- Front half of a toy hippo's body, with a face that reads from both sides. It also carries both front leg posts.
- Datum: midway between the crank axles on the centre plane; x forward, z up, y left.
- Cradle peg at x 34.8, z -18: hexagon 4 mm across flats, drawn out 2 mm along x, from y = +1 to -3.5. Its lug lies against y = +1.
- Straps and posts seat at y = ±1, with push-fit sockets for 3 mm pegs, 3.2 mm deep: strap at (8.3, 17), post at (35, 9) and (35, 3).
- Keep clear: gear case to x 30 and z 10, top corner radius 9; its turret to x 9.5, z 14; mast to x 3; panel hinge to x 5.2 above z 22; the panel's tray, at any tilt, to x 20.2 above z 29.
- 10 N down on the nose. Reach forward: 90 mm at most.
- 50,000 a year.

The seats at y = ±1 ask for a 2 mm plate, and strength agrees. At the snout's root it is 30 mm deep, so 10 N on the nose, 18.5 mm further on, gives 185 / (2 x 30² / 6) = 0.6 MPa.

It is injection moulded in ABS and parted at mid-thickness, so both sides get a face. Eyes and mouth are sunk 0.5 mm into each side, which leaves 1 mm between them. Ears, tusks and the second nostril are only 1.2 mm thick, so they read as lying behind the outline.

Three pegs stand on each face. Those for the post come as a pair, so the post can't turn. At the cradle's peg a boss deepens the socket to 4.5 mm. Its two long flats grip and the others guide.

The edges stay 0.2 mm off the case. Beside the mast the gap is 0.7 mm, because the gate's scar lies there, hidden behind the strap.

CAD program (build123d, mm):

```python
"""Hippo head, drawn in side view from the brief's datum: X forward, Y up (the brief's z), Z to the animal's right (the brief's -y)."""

import math
from build123d import *

DRAFT = 1
WALL = 1.2
LEAD_IN = 0.3
GAP = 0.2  # end play, and room between pieces that stand still
PEG_D = 3  # every peg, and the pivots of the hippo's links
PEG_L = 3
PEG_PITCH = 6  # pegs stand in pairs, so that nothing turns on them
GRIP_PLAY = 0.05
KEY_GRIP, KEY_RELIEF = 0.07, 0.2  # a hexagon is gripped by two crowned flats and guided by the other four, and its corners stand free
KEY_LAND = 2  # only the far end of its socket grips
CASE_X = 30
CASE_TOP = 10
CASE_BOTTOM = -18
CASE_TOP_R = 9
CASE_FRONT_R = 4
CASE_REAR_R = 6
TURRET_X = 9.5
TURRET_TOP = 14
HINGE_Z = 25.5
MAST_L = 6
LUG_X = 34.8
LUG_D = 6.4
LUG_AF = 4
LUG_STRETCH = 2
PLATE_T, RELIEF = 2, 0.5
PLATE_BOSS_L, PLATE_BOSS_H = 9, 2.5
HINGE_ROOM_X, HINGE_ROOM_Z = 7.5, 22
GATE_ROOM = 0.7  # between the mast and the plates' gated edges
STRAP_X = 8.3
STRAP_Z = 17
POST_X, POST_Z = 35, 9
HIPPO_BACK = [(0, 25), (14, 24.5), (23.5, 23.5), (27, 24.5), (28.5, 30)]
HIPPO_BROW = [(28.5, 30), (31, 35), (35, 38), (42.5, 38.5), (47.5, 36.5), (51, 32.5), (52.5, 27.5)]
HIPPO_SNOUT = [(52.5, 27.5), (59, 29.5), (65, 29), (70, 27), (75, 22.5), (77.5, 15.5), (77, 9), (73, 2.5), (66, -0.5), (59, -0.5)]
HIPPO_JAW = [(59, -0.5), (61, -4), (60, -8), (56.5, -10), (49.5, -8.5), (46.5, -10), (43, -14), (37.5, -18.5), (30, -20.5)]
HIPPO_MOUTH = [[(47.5, 9.5), (53, 3.5), (58.5, -0.5)], [(58.5, -0.5), (60, -3.5), (60, -6.5)], [(60, -6.5), (52, -3.5), (47.5, 9.5)]]
HIPPO_KNOBS = [((28.5, 33.5), 2.6), ((39.5, 38.5), 2.6), ((72, 24.5), 3.4)]  # two ears and the far nostril
HIPPO_TUSKS, HIPPO_TUSK = [((63.8, -1.5), 0), ((75.2, 3.4), 45)], (3.6, 4.4)
HIPPO_NOSTRIL = [(62.2, 19.2), (63, 24.2), (67, 21)]
HIPPO_EYES, HIPPO_EYE = [(46, 28.5), (49.7, 29.3)], (1.5, 2.5)
THIN_T, LINE_W, PUPIL_D = 1.2, 1, 1.4


def polar(length, angle, start=(0, 0)):
    return start[0] + length * math.cos(math.radians(angle)), start[1] + length * math.sin(math.radians(angle))


def outline(curves):
    """A face inside a chain of corners (one point), lines (two), arcs (three) and splines; straight lines close what lies between them."""
    with BuildSketch() as shape:
        with BuildLine():
            for curve, following in zip(curves, curves[1:] + curves[:1]):
                if len(curve) == 2:
                    Line(*curve)
                elif len(curve) == 3:
                    ThreePointArc(*curve)
                elif len(curve) > 3:
                    Spline(curve)
                if curve[-1] != following[0]:
                    Line(curve[-1], following[0])
        make_face()
    face = shape.face()
    return face if face.normal_at().Z > 0 else -face


def stroke(points):
    """A round-ended line through three points, for the faces."""
    with BuildSketch() as line:
        SlotArc(Edge.make_three_point_arc(*points), LINE_W)
    return line.sketch


def stud(d, length, taper=0, lead_in=0):
    """A round peg or boss on +Z, or the pin that forms a hole."""
    tip = d / 2 - length * math.tan(math.radians(taper))
    end = [(tip, length - lead_in), (tip - lead_in, length)] if lead_in else [(tip, length)]
    with BuildPart() as peg:
        with BuildSketch(Plane.XZ):
            Polygon((0, 0), (d / 2, 0), *end, (0, length), align=None)
        revolve(axis=Axis.Z)
    return peg.part


def hexagon(across, stretch=0):
    """The corners of a hexagon of this size across flats, one on +X, drawn out along X by stretch."""
    return [(x + math.copysign(stretch / 2, x), y) for x, y in (polar(across / math.sqrt(3), 60 * k) for k in range(6))]


def key_section(across, stretch=0):
    """The hole for such a hexagon. The two flats that lie along X grip it, and the others guide it."""
    corners, lands = hexagon(across + KEY_RELIEF, stretch), [hexagon(across + fit, stretch) for fit in (GRIP_PLAY, GRIP_PLAY, -KEY_GRIP) * 2]
    return outline([[corners[k - 1], tuple((a + b) / 2 for a, b in zip(land[k - 1], land[k])), corners[k]] for k, land in enumerate(lands)])


def key_socket(across, depth, stretch=0):
    """The room of a push fit on +Z that carries torque, with a lead-in and a slip fit at its mouth."""
    flares = (0, 2 * LEAD_IN), (LEAD_IN, 2 * KEY_GRIP), (depth - KEY_LAND, 0), (depth, 0)
    with BuildPart() as room:
        loft([Pos(0, 0, z) * key_section(across + flare, stretch) for z, flare in flares], ruled=True)
    return room.part


def up(x, y, z):
    return Location((x, y, z))


def down(x, y, z):
    return Location((x, y, z), (180, 0, 0))


def case_outline(grow=0):
    x, top, bottom = CASE_X + grow, CASE_TOP + grow, CASE_BOTTOM - grow
    with BuildSketch() as shape:
        Polygon((-x, bottom), (x, bottom), (x, top), (-x, top), align=None)
        for corner, radius in (((x, top), CASE_TOP_R), ((-x, top), CASE_TOP_R), ((x, bottom), CASE_FRONT_R), ((-x, bottom), CASE_REAR_R)):
            fillet(shape.vertices().sort_by_distance((*corner, 0))[0], radius + grow)
    return shape.sketch


def turret_outline(grow=0):
    with BuildSketch() as shape:
        with Locations((0, TURRET_TOP + grow)):
            Rectangle(2 * (TURRET_X + grow), TURRET_TOP - CASE_TOP + 2 * WALL, align=(Align.CENTER, Align.MAX))
    return shape.sketch


def body_plate(curves, way, pegs=()):
    """The front (1) or rear (-1) half of a body: its outline less the power unit, a boss for the cradle's peg, and pegs on both faces."""
    with BuildPart() as plate:
        with BuildSketch():
            add(outline(curves + [[(way * CASE_X, 0)], [(curves[0][0][0], 0)]]))
            add(case_outline(GAP), mode=Mode.SUBTRACT)
            add(turret_outline(GAP), mode=Mode.SUBTRACT)
            Rectangle(2 * (CASE_X + GAP), 2 * CASE_X, align=(Align.CENTER, Align.MAX), mode=Mode.SUBTRACT)
            Rectangle(MAST_L + 2 * GATE_ROOM, 2 * HINGE_Z, mode=Mode.SUBTRACT)
            with Locations((0, HINGE_ROOM_Z)):
                Rectangle(2 * HINGE_ROOM_X, HINGE_Z, align=(Align.CENTER, Align.MIN), mode=Mode.SUBTRACT)
        extrude(amount=PLATE_T / 2, both=True)
        with BuildSketch() as boss:
            with Locations((way * LUG_X, CASE_BOTTOM)):
                SlotOverall(PLATE_BOSS_L, LUG_D)
        extrude(amount=PLATE_T / 2, both=True)
        extrude(Pos(0, 0, PLATE_T / 2) * boss.sketch, PLATE_BOSS_H, taper=DRAFT)
        with Locations((way * LUG_X, CASE_BOTTOM, -PLATE_T / 2)):
            add(key_socket(LUG_AF, PLATE_T + PLATE_BOSS_H, LUG_STRETCH), mode=Mode.SUBTRACT)
        for x, y in pegs:
            with Locations(up(way * x, y, PLATE_T / 2), down(way * x, y, -PLATE_T / 2)):
                add(stud(PEG_D, PEG_L, lead_in=LEAD_IN))
    return plate.part


def on_both_faces(figure, level, height):
    """A relief between level and level + height on each face of a body plate."""
    with BuildPart() as relief:
        for z in (level, -level - height):
            with BuildSketch(Plane.XY.offset(z)):
                add(figure)
            extrude(amount=height, dir=(0, 0, 1))
    return relief.part


STRAP_PEGS = [(STRAP_X, STRAP_Z)]
HIPPO_PEGS = STRAP_PEGS + [(POST_X, POST_Z), (POST_X, POST_Z - PEG_PITCH)]

with BuildSketch() as thin:
    for at, radius in HIPPO_KNOBS:
        with Locations(at):
            Circle(radius)
    for at, angle in HIPPO_TUSKS:
        with Locations(at):
            RectangleRounded(*HIPPO_TUSK, 0.5, rotation=angle)
with BuildSketch() as sunk:
    add(outline(HIPPO_MOUTH))
    with Locations(*HIPPO_EYES):
        Ellipse(*HIPPO_EYE)
        Circle(PUPIL_D / 2, mode=Mode.SUBTRACT)
with BuildPart() as head:
    add(body_plate([HIPPO_BACK, HIPPO_BROW, HIPPO_SNOUT, HIPPO_JAW], 1, HIPPO_PEGS))
    extrude(thin.sketch, THIN_T / 2, both=True)
    add(on_both_faces(sunk.sketch, PLATE_T / 2 - RELIEF, RELIEF), mode=Mode.SUBTRACT)
    add(on_both_faces(stroke(HIPPO_NOSTRIL), PLATE_T / 2, RELIEF))

result = head.part
```
